- Body of a KF50 vacuum centering ring: it centres two flanges, carries the seal and holds a debris screen across the bore.
- Datum: ring axis and middle plane, z = 0.
- Flanges: faces stop on this part at z = ±1.95 mm. Each has a recess 52.2 mm across, with its floor at z = ±4.45 mm. Play in the recess: 0.3 mm at most on diameter.
- Seal: O-ring 53.34 x 5.33 mm, fitted by hand, stretched 1 to 6%, squeezed 20 to 30%, free to bulge outward.
- Screen: 304 cloth disc, 49.6 mm across, 0.71 mm thick, backed from below by a 304 washer of 49.6 x 45.5 x 0.5 mm. Both go in from below and are fixed for good, without glue.
- Screen load: 160 N either way, with an inward pull of up to about 17 N in each wire. It may belly 1.8 mm and must stay inside the part.
- Clear bore: at least 42 mm.
- High vacuum, oxygen, -15 to 150 °C.
- 3,000 a year.

The cloth and washer are 304 and may not be glued, so I weld them, and the carrier is 304 too. Every working face runs round one axis, so it is turned, from tube to save steel.

Lips of 52 mm, +0/-0.1, give 0.2 to 0.3 mm of play. At 8 mm overall height they clear the recess floors by 0.45 mm, and the 3.9 mm rib takes the clamp. The seat root of 55 mm stretches the O-ring by 3.1% and leaves 26% squeeze. Rims of 56.3 mm keep it on.

A 50 mm counterbore from below leaves a lip wall of 1 mm. Its corner radius of 0.2 mm matches the play round the disc, so the centred cloth lies flat on 2.05 mm of shoulder. The shoulder is at z = 0.4 mm, which puts the cloth near the middle with room to belly both ways. A bead above it sets the clear bore at 45 mm and blunts the edge that the cloth bears on.

CAD program (CadQuery, mm):

```python
"""Carrier."""

from math import sqrt
import cadquery as cq

LIP_D = 52  # ISO 2861 KF50: enters the flange's recess of 52.2 x 2.5
HEIGHT = 8
MIDDLE = HEIGHT / 2
RIB_T = 3.9  # ISO 2861: the stop between the two flange faces
RIB_D = 56.3
EDGE_BREAK = 0.2
LIP_ROOT_R = 0.1  # runs out inside the flange's recess
SEAT_D = 55  # ISO 2861 KF50: root of the O-ring's seat
SEAT_R = 2.65  # hollowed to the cord
SEAT_H = 2 * sqrt(SEAT_R ** 2 - (SEAT_R - (RIB_D - SEAT_D) / 2) ** 2)
MOUTH_D = 45.5  # in the upper lip
BORE_D = 45  # clear, at the bead
BEAD_R = 1
BEAD_H = 2 * sqrt(BEAD_R ** 2 - (BEAD_R - (MOUTH_D - BORE_D) / 2) ** 2)
SHOULDER_Z = 0.4  # from the middle plane
COUNTERBORE_D = 50
CORNER_R = 0.2

carrier = (
    cq.Workplane("XZ")
    .moveTo(MOUTH_D / 2, SHOULDER_Z)
    .threePointArc(
        (BORE_D / 2, SHOULDER_Z + BEAD_H / 2),
        (MOUTH_D / 2, SHOULDER_Z + BEAD_H),
    )  # bead
    .lineTo(MOUTH_D / 2, MIDDLE)
    .lineTo(LIP_D / 2, MIDDLE)
    .lineTo(LIP_D / 2, RIB_T / 2 + LIP_ROOT_R)
    .tangentArcPoint((LIP_ROOT_R, -LIP_ROOT_R))
    .lineTo(RIB_D / 2, RIB_T / 2)  # rib
    .lineTo(RIB_D / 2, SEAT_H / 2)
    .threePointArc((SEAT_D / 2, 0), (RIB_D / 2, -SEAT_H / 2))  # O-ring seat
    .lineTo(RIB_D / 2, -RIB_T / 2)
    .lineTo(LIP_D / 2 + LIP_ROOT_R, -RIB_T / 2)
    .tangentArcPoint((-LIP_ROOT_R, -LIP_ROOT_R))
    .lineTo(LIP_D / 2, -MIDDLE)
    .lineTo(COUNTERBORE_D / 2, -MIDDLE)
    .lineTo(COUNTERBORE_D / 2, SHOULDER_Z - CORNER_R)  # counterbore
    .tangentArcPoint((-CORNER_R, CORNER_R))
    .close()
    .revolve(360, (0, 0, 0), (0, 1, 0))
    .faces("<Z or >Z")
    .edges()
    .chamfer(EDGE_BREAK)
)

result = carrier
```
